This is the outer part of a drone's folding arm, between the fold hinge and the motor pod. Put the datum at its hinge end. The hinge's seat, 35.1 mm across its lands, covers the first 71 mm, with two 3.2 mm rivets at 44.5 mm, one from above and one from below. The pod's 35 mm saddle grips from 324 mm to the tube's end at 380 mm; upright pegs, 5 mm in diameter, enter from above and below at 350 mm and set the rotor upright. The rotor's axis is at 428 mm and lifts up to 150 N. A plug of 21 x 10.3 mm must be drawn through, and its leads stay inside. Mass counts, and so does price: the machine is sold on cost. Surroundings: pesticide, fertiliser, washing. We build 2,000 machines with six each, so 12,000 a year.

Bending where the tube leaves the hinge sets the wall: 150 N x 357 mm = 54 N m. A 35 mm tube with a 1 mm wall has a section modulus of 883 mm³, so it sees 61 MPa there. At the rivet holes the plain tube would see at most 150 N x 383.5 mm / 883 mm³ = 65 MPa, and the section that they leave sees 75 MPa. The holes lie at the top and bottom, where bending is greatest, and their edges can see three times the plain tube's stress, 195 MPa. Drawn 6061-T6 aluminium yields near 240 MPa, 1.2 times that. The rotor's end rises about 2 mm.

Roll-wrapped carbon with a 1.5 mm wall would save less than 20 g on 110 g and cost far more, so aluminium wins. The 33 mm bore narrows to 24 mm between the blind ends of the rivets; the plug is 23.4 mm across its corners, so it still passes, most easily lying flat.

The tube is sawn to 380 mm and drilled in one jig: 3.3 mm through at 44.5 mm for the rivets and 5.1 mm through at 350 mm for the pegs. Drilling both pairs in line matters, because any twist between them would tilt the rotor. Nothing crosses the bore. Anodising protects it from fertiliser.

The model, in OpenSCAD:

```openscad
// Outer tube.

$fn = 96;
eps = 0.01;

FOLD_R = 383;
ROTOR_R = 824;
OUTER_D = 35;
OUTER_WALL = 1;
OUTER_L = 380;
OUTER_FROM = 13;  // beyond the fold pivot
RIVET_HOLE = 3.3;
TUBE_RIVET_X = 57.5;
TUBE_END = FOLD_R + OUTER_FROM + OUTER_L - ROTOR_R;
POD_PEG_X = -78;
POD_PEG_HOLE = 5.1;

// [x, diameter]
OUTER_HOLES = [
    [TUBE_RIVET_X - OUTER_FROM, RIVET_HOLE],
    [OUTER_L + POD_PEG_X - TUBE_END, POD_PEG_HOLE]
];

module tube() {
    difference() {
        rotate([90, 0, 90])
            difference() {
                cylinder(d = OUTER_D, h = OUTER_L);
                translate([0, 0, -eps])
                    cylinder(d = OUTER_D - 2 * OUTER_WALL, h = OUTER_L + 2 * eps);
            }
        for (hole = OUTER_HOLES)
            translate([hole[0], 0, 0])
                cylinder(d = hole[1], h = 60, center = true);
    }
}

tube();
```
